The sprung drive unit of a pallet truck slides up and down on two upright rods, 380 mm apart. Design the rod. Heights are from the machined seat it stands on.

- Seat: a steel deck 18 mm thick, bored 22 mm, with a clean face 54 mm across on both sides.
- The drive unit's sleeve, 46 mm outside, runs on two 30 mm bushes, each 30 long, centred at 55 and 249 mm. It moves 20 down and 12 up.
- Sleeve's lowest position: its end 17 mm above the seat, where it must stop.
- A spring cap, with washers under it, sits at 315 mm on an M12 screw that reaches 35 mm into the rod. It pulls up with 2.9 kN.
- Full braking: 1.67 kN a rod, sideways, acting at the wheel's foot, 174 mm below the seat with the bushes as above. The wheel moves up and down with the sleeve.
- It must be replaceable. Floor dust; 600 a year.

Braking bends the rod most at the lower bush, which stays 229 mm above the wheel's foot: 1.67 kN x 229 mm = 382 N m, or 145 MPa in the 29.94 mm shaft. 42CrMo4 carries that, and can be induction hardened, ground and chromed for the bushes.

A 48 mm collar, 17 high, stands on the seat and is also the sleeve's lower stop. A ground 21.94 mm pilot centres the rod. Below it, an M20 thread takes a nut under the deck.

The foot would see most with the sleeve 20 down: 1.67 kN x 194 mm = 324 N m. To keep the collar from lifting at one edge takes about 45 kN of clamping; the nut at 280 N m gives about 80. A cross hole of 8 mm in the collar lets a pin hold the rod while the nut is tightened. The top is tapped M12.

The part in CadQuery (millimetres):

```python
"""Guide rod. Its collar stands on the deck's seat, z = 0, and is the sleeve's lower stop. The nut holds it down with 80 kN; braking needs 45 at most."""

import cadquery as cq

DECK_TOP = 175
GUIDE_D = 30
GUIDE_STEP = 191
GUIDE_FILLET = 2
GUIDE_THREAD = 20
GUIDE_SHANK = 47
GUIDE_TAP = 50
TOMMY_D = 8
GUIDE_COLLAR = 48
GUIDE_PILOT = 22
GUIDE_PILOT_L = 14
GUIDE_RELIEF = (16.4, 5)
GUIDE_SEAT_DEEP = 1
GUIDE_SEAT = DECK_TOP - GUIDE_SEAT_DEEP
SPRING_SEAT = 494
WEAR_WASHER, WEAR_WASHERS = (24, 13, 2.5), 2  # one is taken from under each spring cap for every 2.5 that the tyre wears
GUIDE_TOP = SPRING_SEAT - WEAR_WASHERS * WEAR_WASHER[2]
PIN_PLAY = 0.06
PILOT_PLAY = 0.06
LEAD = 0.5

step, top, r, shank, pilot = GUIDE_STEP - GUIDE_SEAT, GUIDE_TOP - GUIDE_SEAT, (GUIDE_D - PIN_PLAY) / 2, GUIDE_THREAD / 2, (GUIDE_PILOT - PILOT_PLAY) / 2
collar, neck, run_out = GUIDE_COLLAR / 2, GUIDE_RELIEF[0] / 2, -GUIDE_PILOT_L - GUIDE_RELIEF[1]

rod = (
    cq.Workplane("XZ")
    .moveTo(0, -GUIDE_SHANK)
    .lineTo(shank - 1.8, -GUIDE_SHANK)
    .lineTo(shank, -GUIDE_SHANK + 1.8)
    .lineTo(shank, run_out)
    .lineTo(neck, run_out)
    .lineTo(neck, -GUIDE_PILOT_L)
    .lineTo(pilot - LEAD, -GUIDE_PILOT_L)
    .lineTo(pilot, -GUIDE_PILOT_L + LEAD)
    .lineTo(pilot, 0)
    .lineTo(collar - 0.5, 0)
    .lineTo(collar, 0.5)
    .lineTo(collar, step - 0.5)
    .lineTo(collar - 0.5, step)
    .lineTo(r + GUIDE_FILLET, step)
    .tangentArcPoint((r, step + GUIDE_FILLET), relative=False)
    .lineTo(r, top - 1)
    .lineTo(r - 1, top)
    .lineTo(0, top)
    .close()
    .revolve(360, (0, 0), (0, 1))
)
rod = rod.faces(">Z").workplane(origin=(0, 0, top)).hole(12, GUIDE_TAP)

# a pin spanner holds it against its nut
tommy = cq.Workplane("XZ").center(0, step / 2).circle(TOMMY_D / 2).extrude(collar, both=True)

result = rod.cut(tommy)
```
